Both ends of a drone's radar box are closed by this piece, 1,200 a year, which must conduct like the rest of the box and hold its plastic window. Measured from the plate's outer face and the box's lower edge, the box is a sheet channel 168 mm wide and 104 mm high outside, with 1 mm sides and holes for M3 screws 11 mm inboard at heights of 22, 42 and 70 mm. The window lies under the box, reaches 16 mm beyond the plate, and has M3 screws 8.5 mm out, on the centre line and 66 mm either side; hangers on the side screws load each corner with about 15 N in a hard landing.

The plate has to reach in two directions: inward to the channel's sides and outward over the window. One blank of 1 mm aluminium 5052, laser-cut, bent and powder-coated, does both, and the same piece fits either end when turned round.

Two tabs fold inward, 20 mm long and 166 mm apart over their outer faces, so they lie against the inside of the channel. Powder coat insulates, and coated all over the plate would have no sure contact with the box. The tabs' outer faces must therefore be masked before coating, and so must the channel's sides where the tabs touch them. The tabs carry pressed-in nuts for the side screws, because 1 mm sheet is too thin to tap. The hangers' load then passes through two layers of sheet.

The tabs run only from 12 to 92 mm up. That and 2 mm of relief beyond each end keep their bends clear of the flange bends at top and bottom. The lower flange is 16 mm wide, as far as the window reaches, with three more nuts. The upper one is 25 mm wide and has a 5.5 mm hole.

The model, in OpenSCAD:

```openscad
/*
End plate.

x is measured from the middle of the box's length, so the plate's outer face
is at x = 124; z is measured from the box's lower edge.
*/

$fn = 96;

CLINCH_HOLE = 4.2;
CASE_SCREW_X = 113;
CASE_SCREW_ZS = [22, 42, 70];
CASE_L = 248;
CASE_W = 168;
CASE_H = 104;
SHEET = 1;
BEND_R = 1;
TOP_FLANGE = 25;
WINDOW_FLANGE = 16;
TAB_L = 20;
TAB_ZS = [12, 92];
RELIEF = 2;
WINDOW_SCREWS = [for (y = [-66, 0, 66]) [132.5, y]];

CASE_SCREWS = [for (z = CASE_SCREW_ZS) [CASE_SCREW_X, z]];
TAB_Y = CASE_W / 2 - SHEET;  // outer face of the end plate's tabs
RELIEF_Y = TAB_Y - SHEET - BEND_R - 1;
FLANGE_HOLE = [CASE_L / 2 + TOP_FLANGE / 2, 0];
FLANGE_HOLE_D = 5.5;
CORNER_R = 4;

x = CASE_L / 2;
tab_height = TAB_ZS[1] - TAB_ZS[0];
eps = 0.01;

// points of a quarter circle
function arc(center, r, from, to) = [
    for (i = [0 : $fn / 4])
        let (a = from + (to - from) * i / ($fn / 4))
            center + r * [cos(a), sin(a)]
];

// sheet bent into a U, with its web along the y axis and its legs towards +x
module channel(lower, upper, width) {
    outer_r = BEND_R + SHEET;
    low = [outer_r, outer_r];
    high = [outer_r, width - outer_r];
    polygon(concat(
        [[lower, 0], [lower, SHEET]],
        arc(low, BEND_R, 270, 180),
        arc(high, BEND_R, 180, 90),
        [[upper, width - SHEET], [upper, width]],
        arc(high, outer_r, 90, 180),
        arc(low, outer_r, 180, 270)
    ));
}

// plate seen from above, with the rounded corners of the top flange
module outline() {
    corner = [x + TOP_FLANGE - CORNER_R, CASE_W / 2 - CORNER_R];
    polygon(concat(
        [[0, -CASE_W / 2]],
        arc([corner[0], -corner[1]], CORNER_R, 270, 360),
        arc(corner, CORNER_R, 0, 90),
        [[0, CASE_W / 2]]
    ));
}

// web with the window flange below and the top flange above
module plate() {
    intersection() {
        translate([x - SHEET, 0, 0])
            rotate([90, 0, 0])
                linear_extrude(CASE_W + 2 * eps, center = true)
                    channel(SHEET + WINDOW_FLANGE, SHEET + TOP_FLANGE + eps, CASE_H);
        translate([0, 0, -eps])
            linear_extrude(CASE_H + 2 * eps)
                outline();
    }
}

// reliefs at the sides of the web
module reliefs() {
    for (side = [-1, 1])
        translate([x, side * CASE_W / 2, (TAB_ZS[0] + TAB_ZS[1]) / 2])
            cube([CASE_L, 2 * (CASE_W / 2 - RELIEF_Y), tab_height + 2 * RELIEF],
                 center = true);
}

// side tabs, bent back from the web
module tabs() {
    translate([x, TAB_Y, TAB_ZS[0]])
        rotate([0, 0, 180])
            linear_extrude(tab_height)
                channel(TAB_L, TAB_L, 2 * TAB_Y);
}

module case_holes() {
    rotate([90, 0, 0])
        for (p = CASE_SCREWS)
            translate([p[0], p[1], 0])
                cylinder(h = CASE_W, d = CLINCH_HOLE, center = true);
}

module window_holes() {
    for (p = WINDOW_SCREWS)
        translate([p[0], p[1], -eps])
            cylinder(h = SHEET + 2 * eps, d = CLINCH_HOLE);
}

module flange_hole() {
    translate([FLANGE_HOLE[0], FLANGE_HOLE[1], CASE_H - SHEET - eps])
        cylinder(h = SHEET + 2 * eps, d = FLANGE_HOLE_D);
}

module end_plate() {
    difference() {
        union() {
            difference() {
                plate();
                reliefs();
            }
            tabs();
        }
        case_holes();
        window_holes();
        flange_hole();
    }
}

end_plate();
```
